- 200,000 a year, for the first mesh of a small servo gearbox.
- Job: pass the torque of a brushed motor to a brass wheel.
- Datum: the motor's front face, z = 0 on the shaft's axis.
- Motor shaft: Ø1.0 mm, plain, ends at z 2.3. A fixed nose round it reaches z 0.8.
- Wheel: 42 teeth, module 0.3, 20° pressure angle, profile shift −0.4, from z 1.3 to 2.3, with its axis 7.65 mm away.
- The motor goes in with this part already on it, through a Ø4.1 mm hole. Another gear turns above z 2.6.
- Load: 1.4 mN m at stall; up to 19,000 rpm. Greased.

The centre distance sets the teeth: 2 × 7.65 / 0.3 − 42 = 9. So few teeth would be badly undercut, so the profile is shifted out by 0.4, which also matches the wheel's −0.4. The tips are then 3.54 mm across and pass the 4.1 mm hole.

- Load is small: 1.4 mN m at a radius of 1.35 mm is about 1 N on the teeth. Brass carries that and cuts fast, so the part is turned from bar, hobbed and tumbled.
- Length is 1.3 mm. With its top flush with the shaft's end, it covers the whole 1.0 mm wheel and stays 0.2 mm off the motor's nose.
- There is no room for a hub or set screw. The bore is 0.985 mm, a press fit on the 1.0 mm shaft, and leaves 0.6 mm of brass under the tooth roots.

The model, in FreeCAD:

```python
"""Motor pinion. Here z = 0 is its lower end, 1.0 mm above the motor's front face."""

import math
import FreeCAD as App
import Part
from FreeCAD import Vector

MODULE = 0.3
MESH_1 = (MODULE, 9, 42, 1)
SHIFT, BACKLASH, PRESSURE_ANGLE = 0.4, 0.02, 20  # pinions are shifted out, wheels in
MOTOR_PINION_FACE, MOTOR_PINION_BORE = 1.3, 0.985


def gear_outline(z, module, teeth, shift):
    """Involute teeth, the first one on +x."""
    alpha = math.radians(PRESSURE_ANGLE)
    pitch = module * teeth / 2
    base, outer, inner = pitch * math.cos(alpha), pitch + module * (1 + shift), pitch - module * (1.25 - shift)
    involute = lambda a: math.tan(a) - a
    at_base = (module * (math.pi / 2 + 2 * shift * math.tan(alpha)) - BACKLASH) / (2 * pitch) + involute(alpha)
    half = lambda r: at_base - involute(math.acos(min(base / r, 1)))
    point = lambda r, a: Vector(r * math.cos(a), r * math.sin(a), z)
    arc = lambda p, q, r: Part.Arc(p, q, r).toShape()
    start = max(base, inner)
    flank = (start, (start + outer) / 2, outer)
    edges = []
    for k in range(teeth):
        a, step = 2 * math.pi * k / teeth, 2 * math.pi / teeth
        if inner < base:
            edges.append(Part.LineSegment(point(inner, a - at_base), point(base, a - at_base)).toShape())
        edges.append(arc(*[point(r, a - half(r)) for r in flank]))
        edges.append(arc(*[point(outer, a + s * half(outer)) for s in (-1, 0, 1)]))
        edges.append(arc(*[point(r, a + half(r)) for r in reversed(flank)]))
        if inner < base:
            edges.append(Part.LineSegment(point(base, a + at_base), point(inner, a + at_base)).toShape())
        edges.append(arc(point(inner, a + half(start)), point(inner, a + step / 2), point(inner, a + step - half(start))))
    return Part.Face(Part.Wire(edges))


gear = gear_outline(0, MESH_1[0], MESH_1[1], SHIFT).extrude(Vector(0, 0, MOTOR_PINION_FACE))
gear = gear.cut(Part.makeCylinder(MOTOR_PINION_BORE / 2, MOTOR_PINION_FACE))

result = gear
Part.show(result)
```
